- Leads cables through the middle of a robot's wrist joint and carries the output's angle to an encoder at the far end.
- Heights are from the joint's output end.
- Bonded into the output flange: Ø12 bore from 1.5 to 7.5 mm.
- A lip seal for Ø13 turns round it at 3,000 rpm, from 8.5 to 12.5 mm.
- The hollow motor shaft, Ø14 inside, surrounds it from 18.5 to 84.5 mm.
- Encoder hub: Ø12.02 bore from 85 to 92 mm, with an M2 set screw at 90.2.
- End bearing 12 × 18 × 4 from 93 to 97 mm; it must not fix the tube lengthwise.
- Inside, three wires in a row 7 mm wide bow aside by 2.8 mm.
- 1,500 a year.

The wires and the motor shaft leave little room for a wall. The bowed wires reach 4.7 mm off the axis, so the bore is 10 mm. Inside a Ø14 shaft, an outside of 13 mm keeps 0.5 mm of air a side. That leaves a wall of 1.5 mm, and 1 mm at both ends, in a tube 96 mm long, for which I take C45 steel.

The seal's lip rubs at 314 × 0.0065 = 2 m/s, so the land beneath it is hardened and ground. Aluminium would soon be grooved.

The far end steps down to 11.98 mm, a sliding fit in the bearing, because the flange already fixes the tube lengthwise. A 3 mm taper leads the seal over that step at assembly. A flat 0.2 mm deep takes the hub's set screw, so its burr can't jam the hub when that is adjusted.

The model, in CadQuery:

```python
"""Small tube."""

import cadquery as cq

EDGE = 0.3  # edge break, and lead-in on thin walls
SLIP = 0.02  # off the radius of a pilot or bonded shaft; where that is a bought part, on the radius of its bore
BEARING_PLAY = 0.01  # on the radius, where a bearing ring slides or is bonded
GAP = 0.5  # between faces that must not touch


class SMALL:
    web_top = 7.5
    brake_top = 78.5
    tube_r, tube_bore_r, tube_bearing = 6.5, 5, (12, 18, 4)  # 6701


WEB_Z = 1.5
TUBE_TAPER, TUBE_FLAT, TUBE_FLAT_WIDTH, TUBE_FLAT_ANGLE = 3, 0.2, 4.8, 90  # the lead-in for the tube's seal, and the flat for its hub
HUB, HUB_DISC, RING, READ_GAP = 6, 2, 1.5, 0.5  # encoder hubs and rings; each hub is set to its read head with a feeler gauge
READ_HEAD = (9, 14, 4)
ENCODER_BOSS = 5.5


def tube_seat_r(s):
    return s.tube_r - 0.5


def ring_z(s):
    """The face on which both magnetic rings lie."""
    return s.brake_top + HUB + HUB_DISC


def encoder_z(s):
    return ring_z(s) + RING + READ_GAP + READ_HEAD[2]


def tube_journal_r(s):
    return s.tube_bearing[0] / 2 - BEARING_PLAY


def tube_taper_z(s):
    return ring_z(s) - RING - GAP - TUBE_TAPER


def tube_profile(s):
    """The output flange alone fixes the tube lengthwise: the tube's far end slides in the end bearing."""
    seat, journal, bore = tube_seat_r(s) - SLIP, tube_journal_r(s), s.tube_bore_r
    taper, end = tube_taper_z(s), encoder_z(s) + ENCODER_BOSS - GAP
    return [
        (bore, WEB_Z),
        (seat, WEB_Z),
        (seat, s.web_top),
        (s.tube_r, s.web_top),
        (s.tube_r, taper),
        (journal, taper + TUBE_TAPER),
        (journal, end),
        (bore, end),
    ]


def tube_flat_r(s):
    return s.tube_bearing[0] / 2 - TUBE_FLAT


s = SMALL

flat = (
    cq.Workplane("XY")
    .box(1, s.tube_r, TUBE_FLAT_WIDTH, centered=(False, True, True))
    .translate((tube_flat_r(s), 0, ring_z(s) + RING + 2.2))
    .rotate((0, 0, 0), (0, 0, 1), TUBE_FLAT_ANGLE)
)

result = (
    cq.Workplane("XZ")
    .polyline(tube_profile(s))
    .close()
    .revolve(360, (0, 0, 0), (0, 1, 0))
    .faces("<Z or >Z")
    .edges("%CIRCLE")
    .chamfer(EDGE)
    .cut(flat)
)
```
